We need two identical blocks a year to stiffen the thin deck of a small rope-crossing robot. The deck is a box tube, 46 x 16 mm inside with 2 mm walls. One block sits under a welded neck hinge, the other under a pedestal.

Take the block's centre in plan as datum. The pedestal's four M5 x 20 screws come down at ±9 mm along the tube and ±14 mm across, through 8 mm of base and wall. They may have to hold a fore-and-aft moment of 30 N m. At the hinge the tube has two 4.5 mm holes in each side wall, at ±21 mm along and at mid-height, for M4 x 10 screws.

Two 3 mm power cores and a 2.2 mm signal lead must run past both blocks inside the tube. Conditions are dry.

I use one pattern for both places, so each block carries both sets of threads. It is milled from 6061 to 45.6 x 15.6 mm, which leaves 0.4 mm to slide it along the tube, and it is 60 mm long.

The moment of 30 N m over 18 mm of screw pitch puts 30 / 0.018 / 2 = 830 N on each M5 screw. The block gives each one 12 mm of thread, where the 2 mm wall alone would give less than half a diameter.

The leads get a channel 16 mm wide and 10 high along the underside. It stays 3.5 mm clear of the M5 holes and leaves a 5.6 mm roof. The side holes are threaded M4 for 9 mm. With the drill's run-out they end just under 2 mm short of the channel.

CAD program (FreeCAD, mm):

```python
"""Deck block."""

import math
import FreeCAD as App
import Part
from FreeCAD import Vector

PITCH = {2: 0.4, 2.5: 0.45, 3: 0.5, 4: 0.7, 5: 0.8, 6: 1}
DECK_H = 20
DECK_WALL = 2
BLOCK_L, BLOCK_W, BLOCK_H = 60, 45.6, 15.6
CHANNEL_W, CHANNEL_H = 16, 10
NOSE_PITCH = 42
BASE_BOLTS = (18, 28)
LEFT = App.Rotation(Vector(1, 0, 0), 90)
RIGHT = App.Rotation(Vector(1, 0, 0), -90)
SIDES = (-1, 1)


def outward(x, y, z):
    """A place whose z points away from the block's middle plane, y = 0."""
    return App.Placement(Vector(x, y, z), LEFT if y < 0 else RIGHT)


def corners(size, at=(0, 0)):
    return [(at[0] + i * size[0] / 2, at[1] + j * size[1] / 2) for i in SIDES for j in SIDES]


def tapped(d, depth):
    """A blind tapped hole down from the origin, drilled four pitches deeper."""
    core, floor = (d - PITCH[d]) / 2, depth + math.ceil(4 * PITCH[d])
    tip = core / math.tan(math.radians(59))
    thread = Part.makeCylinder(d / 2, depth, Vector(0, 0, -depth))
    drill = Part.makeCylinder(core, floor - depth, Vector(0, 0, -floor))
    point = Part.makeCone(0, core, tip, Vector(0, 0, -floor - tip))
    return thread.multiFuse([drill, point])


def make_deck_block():
    """Backs the deck's wall under the hinge and the pedestal; the leads run in its channel"""
    part = Part.makeBox(BLOCK_L, BLOCK_W, BLOCK_H, Vector(-BLOCK_L / 2, -BLOCK_W / 2, -BLOCK_H))
    part = part.cut(Part.makeBox(BLOCK_L, CHANNEL_W, CHANNEL_H, Vector(-BLOCK_L / 2, -CHANNEL_W / 2, -BLOCK_H)))
    for x, y in corners(BASE_BOLTS):
        part = part.cut(Part.makeCylinder(5 / 2, BLOCK_H + 2, Vector(x, y, -BLOCK_H - 1)))
    for x, y in corners((NOSE_PITCH, BLOCK_W)):
        place = outward(x, y, DECK_WALL - DECK_H / 2)
        part = part.cut(tapped(4, 9).transformed(place.toMatrix()))
    return part


result = make_deck_block()
Part.show(result)
```
